The shoulder of a small toy robot is a ball joint that is loaded from outside and then has to be closed for good. This part closes it, and holds the soft pad that gives the joint its friction.

Measured outward from the ball's centre, along the shoulder's axis:

- The ball is 5 mm across.
- The arm is of ABS. It has a bore of 6.66 mm with a floor at 2.0 mm, which is open to 5.3 mm across for the ball. Its wall ends at about 3.3 mm, where the arm's domed outside begins.
- The pad is a silicone disc, 2.8 mm across and 1.5 mm thick. It must be squeezed by 0.45 mm against the ball, and pushes back with about 7 N.
- The pad must stay in the cap while the cap is being fitted.
- The cap may reach out to 7.7 mm, and should finish the dome.
- It must not come off in a child's hands. 400,000 are needed a year.

Nothing here should be opened again, so the cap is a plain plug that is cemented in. ABS suits the cement and the moulding. The plug is 6.6 mm across, 0.03 mm a side smaller than its bore, with a lead-in at its inner end. Over the 1.0 mm beyond its lead-in it offers π × 6.6 × 1.0 = 21 mm² to the cement, so the pad's 7 N is only 0.33 MPa. A child's pull on the cap itself is the harder load: EN 71-1 takes up to 90 N, which with the pad makes 97 / 21 = 4.6 MPa. Well-cemented ABS bears some 5 to 10 MPa in shear, so the cap holds only if the cement wets the whole ring. Tests must show that it does. A pull on the arm can't, as it draws the ball away from the cap; instead, in arms cemented without ball and pad, a pin through the stem's opening must press the cap outward with 97 N.

The pad's depth sets the friction. Its pocket ends at 2.5 + 1.5 − 0.45 = 3.55 mm, which leaves 1.15 mm of roof under the crown at 4.7 mm. The inner end of the pocket is 2.675 mm across and grips the pad lightly. Toward the ball it flares, so the pad goes in easily and the ball doesn't touch the cap.

Outside, one small step carries the dome up to the crown.

The model, in CadQuery:

```python
"""Shoulder cap. The crown of the shoulder, cemented into the upper arm. z = 0 is the centre of the ball."""

import math
import cadquery as cq

LEAD_IN = 0.3
SQUEEZE = 0.25  # on the diameter, for a firm grip on a soft piece; the pad gets half of it
SHOULDER_BALL_D = 5
PAULDRON = [(0, -3.5), (4.2, -3.5, 0.6), (4.8, -2.6, 2), (5.2, -0.6), (5.05, 0.9, 3), (4.7, 1.7, 0.3), (4.35, 1.8), (3.6, 3.2, 2.5), (2.5, 3.9, 0.5),
            (2.2, 3.9), (1.9, 4.5, 0.6), (0, 4.7)]  # the outside of arm and cap together: radius, height, blend
CAP_D, CAP_SEAT = 6.6, 2  # the cap that shuts the ball in
PAD_D, PAD_T, PAD_SQUEEZE = 2.8, 1.5, 0.45  # 7 N: 15 to 25 N mm at the shoulder


def blended(points):
    """A polygon through (u, v) points, begun at a sharp one; a third number rounds that corner."""
    corners = [cq.Vector(*p[:2]) for p in points]
    profile = cq.Workplane("XZ").moveTo(*points[0])
    for before, corner, after, given in zip(corners, corners[1:], corners[2:] + corners[:1], points[1:]):
        if len(given) == 2:
            profile = profile.lineTo(*given)
            continue
        a, b, radius = (before - corner).normalized(), (after - corner).normalized(), given[2]
        half = a.getAngle(b) / 2
        start = corner + a * (radius / math.tan(half))
        middle = corner + (a + b).normalized() * (radius / math.sin(half) - radius)
        end = corner + b * (radius / math.tan(half))
        profile = profile.lineTo(start.x, start.y).threePointArc((middle.x, middle.y), (end.x, end.y))
    return profile.close()


def turned(points):
    """A solid of revolution about Z, through (radius, height) points, blended where they have a third number."""
    return blended(points).revolve(360, (0, 0), (0, 1))


PAD_SEAT = SHOULDER_BALL_D / 2 + PAD_T - PAD_SQUEEZE

grip, mouth = (PAD_D - SQUEEZE / 2) / 2, PAD_D / 2 + 0.2
spigot = cq.Workplane("XY", origin=(0, 0, CAP_SEAT)).circle(CAP_D / 2).extrude(6 - CAP_SEAT).faces("<Z").chamfer(LEAD_IN)
pocket = turned([(0, 1), (mouth + 0.9, 1), (mouth, PAD_SEAT - 1.3), (grip, PAD_SEAT - 0.6), (grip, PAD_SEAT), (0, PAD_SEAT)])  # the pad's pocket

result = turned(PAULDRON).intersect(spigot).cut(pocket)
```
